This part forms the floor, front wall and rear sill of a mower's electrical box, between end plates 583 mm apart and under a lid whose inside lies at z 403 and y 463.5 (x sideways from the machine's centreline, y rearward, z up from the ground). It carries 14 kg outdoors; 600 a year. Its front, y 305.5, hangs on M8 bolts at x ±270, z 270 and 372, and takes 30 mm grommets at z 358, x ±228, -85 and 70, hinge nuts (6.4 mm holes) at z 384, x ±169 and ±197, and M4 studs at x/z -250/285, -126/285, -99/268, -45/268, -25/268, 29/268, 91/380, 153/380, -125/372, -58/345, 38/345. Its floor, above a deck that rises to z 202, takes M4 studs at x/y -277/418, -153/418, -16/392, 34/392, -263/364, -147/364, board standoffs (4.2 mm) at -133 and -33/360 and 450, and a battery nut (8.7 mm) at 149/384.5. The lid's nut (8.7 mm) sits at the rear, x 0, z 238.

One 2 mm S235 sheet, laser-cut and bent three times, gives floor, wall and sill without a seam in the floor. The end plates are welded on, and the whole is painted.

- **Floor:** its underside is at z 205, 3 mm above the highest point that the deck reaches beneath it.
- **Front wall:** it rises to z 403, under the lid. A 16 mm rim folded to the rear stiffens its top edge, close to the hinges.
- **Rear sill:** 50 mm high. It stiffens the floor's free edge and gives the lid's nut a place at z 238, and stays low so that heavy items go in from behind.
- **Hanging load:** 14 kg at about 83 mm from the wall makes 11.4 N m. The box's own steel, 4.4 kg with its end plates, adds 2.3 N m at about 53 mm, which makes 13.7 N m. Over 102 mm between bolt rows that is 67 N on each upper bolt.
- **Holes:** all are cut flat with the outline, so they need no drilling. Two 6 mm drains in the floor let water out.

The model, in build123d:

```python
"""Box body."""

from build123d import *

SIDES = (1, -1)  # left, right
SUB = Mode.SUBTRACT
X, Y, Z = Vector(1, 0, 0), Vector(0, 1, 0), Vector(0, 0, 1)
CLEAR = {3: 3.4, 4: 4.5, 5: 5.5, 6: 6.6, 8: 9, 10: 11, 12: 13, 20: 20.5}  # clearance holes
SHEET, SHEET_R = 2, 2  # covers: thickness and inside bend radius
RIVET_NUT_HEAD = 1.5
CLINCH = {5: (6.4, 8.7, 2), 6: (8.7, 11, 4)}  # self-clinching nuts: hole, body, height
TAIL_REAR = 284
POST_X = 270
POST_D = 20
POST_Y = TAIL_REAR + POST_D / 2
BOX_BOLT_ZS = (270, 372)
COVER_TOP = 405
BOX_HALF, BOX_BOTTOM, BOX_REAR, BOX_SILL, BOX_RIM = 293.5, 205, 463.5, 50, 16
BOX_FRONT = POST_Y + POST_D / 2 + RIVET_NUT_HEAD
BOX_TOP = COVER_TOP - SHEET
WALL = BOX_FRONT + SHEET
HINGE_X = 183
HINGE_Z = 408
HINGE_STUDS = 28
HINGE_STUD_AT = 24
LID_SCREW_Z = 238
GROMMET_XS = (228, -228, -85, 70)
GROMMET_Z = 358
GROMMET_HOLE = 30
BATTERY_X = 149
BATTERY_Y = 384.5
BREAKER_X = 9
BREAKER_Y = 392
DIN_SCREWS = 50
BUSBAR_X = -205
BUSBAR_Y = 364
BUSBAR_SCREWS = 116
BOARD_X = -83
BOARD_Y = 405
BOARD_W = 110
BOARD_D = 100
BOARD_EDGE = 5
DRIVER_SCREWS = 124
FLOOR_DRIVER, WALL_DRIVER = (-215, 418), (-188, 285)
RELAY_XS, RELAY_Z, RELAY_SCREWS = (-72, 2), 268, 54
REGULATOR_X, REGULATOR_Z, REGULATOR_SCREWS = -10, 345, 96
DRAIN_D, DRAIN_X, DRAIN_Y = 6, 272, 340
FUSE_X = -125
FUSE_Z = 386
FUSE_EYE = 14
MIDI_X = 122
MIDI_Z = 380
MIDI_SCREWS = 62
BOARD_HOLES = [(i * (BOARD_W / 2 - BOARD_EDGE), j * (BOARD_D / 2 - BOARD_EDGE)) for j in (-1, 1) for i in SIDES]
FLOOR_STUDS = [(x + s * span / 2, y) for x, y, span in ((*FLOOR_DRIVER, DRIVER_SCREWS), (BREAKER_X, BREAKER_Y, DIN_SCREWS), (BUSBAR_X, BUSBAR_Y, BUSBAR_SCREWS)) for s in SIDES]
WALL_STUDS = [(x + s * span / 2, z) for x, z, span in ((*WALL_DRIVER, DRIVER_SCREWS), *[(x, RELAY_Z, RELAY_SCREWS) for x in RELAY_XS], (MIDI_X, MIDI_Z, MIDI_SCREWS)) for s in SIDES] + [(FUSE_X, FUSE_Z - FUSE_EYE)]
REGULATOR_STUDS = [(REGULATOR_X + s * REGULATOR_SCREWS / 2, REGULATOR_Z) for s in SIDES]
HINGE_STUD_XS = [s * HINGE_X + i * HINGE_STUDS / 2 for s in SIDES for i in SIDES]


def outline(points):
    """A face through corners (u, v), or (u, v, radius) where they are rounded."""
    face = Face(Wire.make_polygon([(p[0], p[1]) for p in points]))
    for u, v, r in (p for p in points if len(p) == 3 and p[2]):
        face = face.fillet_2d(r, [face.vertices().sort_by_distance((u, v, 0))[0]])
    return face if face.normal_at().Z > 0 else -face


def folded(line, t, r):
    """The section of a sheet, t thick and bent at radius r, that lies to the left of the line."""
    near = [Vector(p) for p in line]
    ways = [(b - a).normalized() for a, b in zip(near, near[1:])]
    left = [Z.cross(w) for w in ways]
    far = [p + (m + n) * (t / (1 + m.dot(n))) for p, m, n in zip(near, left[:1] + left, left + left[-1:])]
    turns = [a.cross(b).Z > 0 for a, b in zip(ways, ways[1:])]
    near_r, far_r = [0, *(r + t * k for k in turns), 0], [0, *(r + t * (not k) for k in turns), 0]
    return outline([(p.X, p.Y, q) for p, q in zip(near + far[::-1], near_r + far_r[::-1])])


def at(point, way=Z, x_way=None):
    """The place whose z axis runs along way."""
    way = Vector(way)
    return Plane(point, x_way or (Y if abs(way.X) > 0.9 else X), way).location


def peg(start, way, d, length, mode=Mode.ADD):
    """Adds a cylinder that runs from start along way."""
    add(Solid.make_cylinder(d / 2, length, Plane(at(start, way))), mode=mode)


def across(y):
    """A sketch plane at y with x and z as its axes; it faces forward."""
    return Plane.XZ.offset(-y)


half = BOX_HALF - SHEET
with BuildPart() as box:
    with BuildSketch(Plane.YZ):
        add(folded([(BOX_FRONT + BOX_RIM, BOX_TOP), (BOX_FRONT, BOX_TOP), (BOX_FRONT, BOX_BOTTOM), (BOX_REAR, BOX_BOTTOM), (BOX_REAR, BOX_BOTTOM + BOX_SILL)], SHEET, SHEET_R))
    extrude(amount=half, both=True)
    with BuildSketch(across(WALL)):
        for d, places in ((CLEAR[8], [(s * POST_X, z) for s in SIDES for z in BOX_BOLT_ZS]), (GROMMET_HOLE, [(x, GROMMET_Z) for x in GROMMET_XS]),
                          (4, WALL_STUDS + REGULATOR_STUDS), (CLINCH[5][0], [(x, HINGE_Z - HINGE_STUD_AT) for x in HINGE_STUD_XS])):
            with Locations(*places):
                Circle(d / 2)
    extrude(amount=SHEET, mode=SUB)
    with BuildSketch(Plane.XY.offset(BOX_BOTTOM)):
        for d, places in ((4, FLOOR_STUDS), (4.2, [(BOARD_X + x, BOARD_Y + y) for x, y in BOARD_HOLES]), (CLINCH[6][0], [(BATTERY_X, BATTERY_Y)]),
                          (DRAIN_D, [(s * DRAIN_X, DRAIN_Y) for s in SIDES])):
            with Locations(*places):
                Circle(d / 2)
    extrude(amount=SHEET, mode=SUB)
    peg((0, BOX_REAR, LID_SCREW_Z), -Y, CLINCH[6][0], SHEET, SUB)

result = box.part
```
